At the bottom of a valve's packing box something firm has to carry the packing. The box is 45 mm across. Its floor steps down to a 39 mm bore, which holds a soft PTFE stem bush, flush with the floor. The stem is 35 mm and turns through 90 degrees.

Above lie five soft PTFE packing rings, 35 by 45 mm, pressed down with 4.6 kN. That force should go into the body's step and not into the bush, and the packing mustn't creep down along the stem. The part is wetted by liquor and is dropped in from outside. We use 600 a year.

The ring has to bridge from the step, which ends at 39 mm, in to the stem at 35, and stay flat under 4.6 kN. Plain 316, turned from bar, does that and stands the liquor.

It is 4 mm thick, about twice the width that it overhangs, so it hardly bends. The outside is 44.8 mm, which drops freely into the box. It bears on the step between 39 and 44.8 mm, and 4.6 kN over 382 mm² is 12 MPa.

The bore is 35.3 mm. That leaves 0.15 mm round the stem: enough not to rub while the stem's bush guides it, and too narrow for the packing to creep through easily. The outline is plain, with both faces alike, so it can't be fitted the wrong way up.

The model, in FreeCAD:

```python
"""Thrust ring."""

import FreeCAD as App
import Part
from FreeCAD import Vector

STEM_D = 35
BOX_D = 45
RING_T = 4

d = BOX_D - 0.2
bore = STEM_D + 0.3
height = RING_T

ring = Part.makeCylinder(d / 2, height)
result = ring.cut(Part.makeCylinder(bore / 2, height))
Part.show(result)
```
